We need a lid for the hand holes in a compressor's base. Through each hole a fitter gets a ratchet onto an anchor bolt. The rest of the time the hole stays shut, because part of the base is the cooling-air duct, which must not draw air there.

Take the centre of the hole as datum. The hole is 160 mm wide and 116 mm high, with 12 mm corners, in a flat upright wall. Four M4 threads sit in the wall at ±43 mm across and ±68 mm up. The lid goes on from outside. Free wall reaches 86 mm below the centre, 85 mm above it and 110 mm to the nearer side.

The only load is slight suction. The floor may be wet and dusty. Each machine has four holes, so we need 6,000 lids a year.

The lid only has to cover a hole and stay flat, so it is a plain plate of 1 mm steel DC01, laser cut, brushed on both sides and powder coated against the wet floor. It has no folds. The brushing rounds its cut edges by 0.3 mm, so that they don't cut a hand and the powder covers them.

It measures 180 × 156 mm. That overlaps the hole by 10 mm at each side and by 20 mm above and below, where the threads are. The screw holes lie 10 mm inside the upper and lower edges. They are 4.5 mm across, which gives each M4 screw 0.25 mm of room all round.

The plate stays inside the free wall, with 8 mm to spare below and 7 mm above. Its corners have a 10 mm radius, so they don't catch a hand or a cleaning cloth. It is symmetrical both ways and fits any of the four holes either way up.

CAD program (build123d, mm):

```python
"""Hatch cover, drawn lying flat.

The origin is the centre of the hole, on the wall's outer face; x runs across, y up and z out of the wall.
"""

from build123d import *

HERE, CUT = Location(), Mode.SUBTRACT


def lift(height):
    return Pos(0, 0, height)


def about(size):
    return -size / 2, size / 2


def pattern(seat, width, height):
    return [seat * Pos(u * width / 2, v * height / 2) for u in (-1, 1) for v in (-1, 1)]


CLEAR = {3: 3.4, 4: 4.5, 5: 5.5, 6: 6.6, 8: 9, 10: 11}
PANEL_T = 1
HATCH_COVER = (180, 156)
HATCH_HOLES = (86, 136)


def oblong(plane, us, vs, radius=0):
    with BuildSketch(plane) as sketch:
        with Locations((sum(us) / 2, sum(vs) / 2)):
            if radius:
                RectangleRounded(us[1] - us[0], vs[1] - vs[0], radius)
            else:
                Rectangle(us[1] - us[0], vs[1] - vs[0])
    return sketch.sketch


def block(xs, ys, zs, radius=0, taper=0, mode=Mode.ADD):
    """A box from zs[0] to zs[1], with rounded upright edges."""
    extrude(oblong(Plane.XY.offset(zs[0]), xs, ys, radius), zs[1] - zs[0], taper=taper, mode=mode)


def holes(seats, d, depth=6, home=HERE):
    """A hole under each seat, in the piece that stands at home."""
    with Locations(*(home.inverse() * seat * lift(-depth) for seat in seats)):
        Cylinder(d / 2, depth, align=(Align.CENTER, Align.CENTER, Align.MIN), mode=CUT)


with BuildPart() as part:
    block(*map(about, HATCH_COVER), (0, PANEL_T), 10)
    holes(pattern(lift(PANEL_T), *HATCH_HOLES), CLEAR[4])

result = part.part
```
